Each side roller that guides a band saw's blade is a 608 ball bearing on an eccentric pin. I need the piece that holds the bearing on and also lets the fingers turn the pin to set the roller.

Measure from the bearing's front face. The inner ring is 12.5 mm outside, and the outer ring is 22 mm and turns. The pin's 8 mm seat ends 0.2 mm below the face and is tapped M5. An M5 x 12 cap screw, head 8.5 mm across and 5 mm high, goes in from the front. The blade's face lies 11.1 mm from the roller's axis, and its teeth pass beside your piece. A guard closes the space 15.7 mm in front.

Four per saw make 12,000 a year. Fine dust; adjusted by bare hand.

The cap must press on the inner ring alone, so its foot is 12 mm across, inside the ring's 12.5 mm. A cone 1.5 mm high then widens it to 15 mm for the fingers, clear of the turning outer ring. At 15 mm it still passes the blade's teeth with 3.6 mm to spare.

It is 9 mm long, enough to pinch, and leaves 6.7 mm to the guard. A 9 mm counterbore, 5.5 mm deep, sinks the screw's head 0.5 mm below the front. The floor of 3.5 mm under the head leaves over 8 mm of screw in the pin.

Every surface is round about one axis, so it is turned complete from free-cutting bar, then tumbled and blackened. The grip is left smooth.

The model, in OpenSCAD:

```openscad
// Roller cap. Clamps the inner ring of a side roller; the fingers turn the eccentric by it.

$fn = 96;

ROLLER_CAP_D = 15;
ROLLER_CAP_L = 9;
ROLLER_CAP_FLOOR = 3.5;
ROLLER_CAP_BORES = [5.3, 9];
PIN_COLLAR = 12;

eps = 0.01;
r = ROLLER_CAP_D / 2;
top = ROLLER_CAP_L;

difference() {
    rotate_extrude()
        polygon([[0, 0], [PIN_COLLAR / 2, 0], [r, 1.5], [r, top - 0.8], [r - 0.8, top], [0, top]]);

    translate([0, 0, -eps])
        cylinder(d = ROLLER_CAP_BORES[0], h = top + 2 * eps);

    translate([0, 0, ROLLER_CAP_FLOOR])
        cylinder(d = ROLLER_CAP_BORES[1], h = top - ROLLER_CAP_FLOOR + eps);
}
```
